Each rubber latch on a cooler hangs from a 6 mm steel pin that crosses a 26 mm pocket under the lid. On either side of the pocket is a hollow, foam-filled LDPE cheek 22 mm wide, with a 9 mm hole drilled through it. This part lines that hole, keeps water out of the foam and holds the pin. The latch pulls the pin sideways with up to 60 N, shared by two cheeks, and its eye drags on the pin with about 200 Nmm as it swings; the pin must neither turn nor creep out. It fills the outer cheek, but only 14 mm of the inner one. When the latch wears out, a punch from the inner side drives the pin out. Salt water gets everywhere. Yearly need: 16,000.

Holding the pin and sealing the foam both come from one sawn length of LDPE tube. It is 9 mm outside to fill the hole and 22 mm long to end flush with the cheek, where it is welded at both faces to skin of the same plastic.

The bore is 5.9 mm, 0.1 mm under the pin. The soft wall, 1.55 mm thick, stretches over the pin and grips it. Whether that grip still beats 200 Nmm after years of creep is to be tested.

Side load is no concern: 30 N on 14 mm of a 6 mm pin is under 0.4 MPa. The bore runs right through at one diameter, so the same piece serves both cheeks and a punch can reach the pin from the inner side.

The part in FreeCAD (millimetres):

```python
"""Latch liner."""

import FreeCAD as App
import Part
from FreeCAD import Vector

HOOD_W = 70
LATCH_D = 6
TIGHT = 0.1
LATCH_LINER = 9
EYE_W = 24
POCKET_W = EYE_W + 2
CHEEK_W = (HOOD_W - POCKET_W) / 2

d = LATCH_LINER
bore = LATCH_D - TIGHT
z0 = -CHEEK_W / 2

base = Vector(0, 0, z0)
liner = Part.makeCylinder(d / 2, CHEEK_W, base)
result = liner.cut(Part.makeCylinder(bore / 2, CHEEK_W, base))
Part.show(result)
```
